A 370 W motor is bought without its front shield, and this piece takes the shield's place and joins the motor to a gearbox; it must stay on the gearbox when the motor is removed, because its screws there pass through the gearbox's rear cover and gasket, 8 mm together, and clamp them too, which keeps the oil in. From the gearbox's 68 mm face, which has a 45 mm recess 2 mm deep and takes four M5 screws on a 58 mm circle, 35 degrees either side of vertical, the motor's front bearing, 35 x 11 mm on its 15 mm shaft, sits from 5 to 16 mm, and the motor's frame begins at 26 mm with a 104 mm register and four M5 threads at 45 degrees on a 124 mm circle. The motor weighs 6 kg, reacts with up to 4.9 N m and is 138 mm across, and 400 are needed a year for indoor machines.

Gearbox recess, bearing and frame must share one axis, or the rotor runs out of true in its stator. The flange is therefore turned from 6061-T6, with a 44.96 mm pilot in front, a 35 mm bearing seat and a 103.96 mm spigot behind; then the lugs are milled and its outside is painted, with the pilot, bearing seat, spigot and joint faces masked: pilot and spigot have only 0.02 mm of play a side.

Two separate sets of screws answer the service need. Four M5 screws go in from inside the hollow rear and fix the flange to the gearbox. Four more pass through lugs outside and hold only the motor, so removing them leaves the gearbox joint clamped.

The front 10 mm is 68 mm across, like the gearbox's face, and the body then widens to 106 mm, with a 115 mm band beside the motor. The lugs are 12 mm thick and reach 68 mm from the axis, just inside the motor's outline. Behind the bearing the flange is hollowed to 96 mm, which leaves about 4 mm of wall under the spigot and gives access to the inner screws.

CAD program (CadQuery, mm):

```python
"""Motor flange. It stays on the gearbox, where its inner screws also clamp the oil gasket; the motor comes off by the four screws in the lugs."""

import math
import cadquery as cq

CBORE = {4: (4.5, 8, 4.3), 5: (5.5, 9.5, 5.3), 6: (6.6, 11, 6.5), 8: (9, 14, 8.3)}  # ISO 4762: hole, counterbore, depth
FIT = 0.02  # play of a pilot, off the shaft
B6202 = (15, 35, 11, 21.4)
REAR_D = 68
FLANGE_BOLT_R = 29
FLANGE_BOLTS = (55, 125, 235, 305)
MOTOR_PILOT = 45
FRAME_BORE = 104
SHIELD_D = 106
NECK_L = 10
FRAME_FROM = 26
MOTOR_BEARINGS = (5, 154)
TIE_R, TIE_LUG, TIE_TIP, TIE_FROM, TIE_BLEND = 62, 11, 68, 14, 3.2
BAND_D, BAND_FROM = 115, 20
FRAME_SPIGOT, SHIELD_WALL, SHIELD_BORE, SHIELD_SEAT = 4, 4, 20, 14


def polar(radius, angles):
    return [(radius * math.cos(math.radians(a)), radius * math.sin(math.radians(a))) for a in angles]


def level(z):
    return cq.Workplane("XY", origin=(0, 0, z))


TIES = (45, 135, 225, 315)
SHIELD_FLOOR, SHIELD_END = MOTOR_BEARINGS[0] + B6202[2], FRAME_FROM + FRAME_SPIGOT


def lugged(d, start, blend=TIE_BLEND):
    """Ring of the motor flange at that diameter, with its four lugs, from start up to the frame."""
    height = FRAME_FROM - start
    lugs = (
        level(start)
        .polarArray(TIE_TIP - TIE_LUG, TIES[0], 360, 4)
        .rect(2 * TIE_LUG, TIE_LUG)
        .extrude(height)
        .edges("|Z")
        .fillet(2.5)
    )
    return (
        level(start)
        .circle(d / 2)
        .extrude(height)
        .union(lugs)
        .edges("|Z")
        .filter(lambda e: abs(math.hypot(e.Center().x, e.Center().y) - d / 2) < 0.01 and abs(e.Center().y) > 1)
        .fillet(blend)
        .cut(level(start).circle(FRAME_BORE / 2 - 1).extrude(height))
    )


def motor_flange_profile():
    """Its front pilot enters the gearbox's recess, its rear spigot the motor's frame."""
    pilot, nose, r, spigot, seat, bore, bearing = MOTOR_PILOT / 2 - FIT, -1.8, SHIELD_D / 2, FRAME_BORE / 2 - FIT, B6202[1] / 2, SHIELD_BORE / 2, MOTOR_BEARINGS[0]
    outside = [(pilot - 0.4, nose), (pilot, nose + 0.4), (pilot, 0), (REAR_D / 2, 0), (REAR_D / 2, NECK_L), (r - 2, NECK_L), (r, NECK_L + 2), (r, FRAME_FROM), (spigot, FRAME_FROM), (spigot, SHIELD_END - 0.5), (spigot - 0.5, SHIELD_END)]
    room = FRAME_BORE / 2 - SHIELD_WALL
    return outside, [(bore, nose), (bore, bearing - 1), (13, bearing - 1), (13, bearing), (seat, bearing), (seat, SHIELD_FLOOR - 0.5), (seat + 0.5, SHIELD_FLOOR), (room - 2, SHIELD_FLOOR), (room, SHIELD_FLOOR + 2), (room, SHIELD_END)]


outside, inside = motor_flange_profile()
flange = cq.Workplane("XZ").polyline(outside + inside[::-1]).close().revolve(360, (0, 0, 0), (0, 1, 0))
for d, start in ((SHIELD_D, TIE_FROM), (BAND_D, BAND_FROM)):
    flange = flange.union(lugged(d, start))

clear, head, _ = CBORE[5]
flange = (
    flange.copyWorkplane(level(FRAME_FROM))
    .pushPoints(polar(TIE_R, TIES))
    .hole(clear, FRAME_FROM - TIE_FROM)
)
flange = (
    flange.copyWorkplane(level(SHIELD_FLOOR))
    .pushPoints(polar(FLANGE_BOLT_R, FLANGE_BOLTS))
    .cboreHole(clear, head, SHIELD_FLOOR - SHIELD_SEAT, SHIELD_FLOOR)
)

result = flange
```
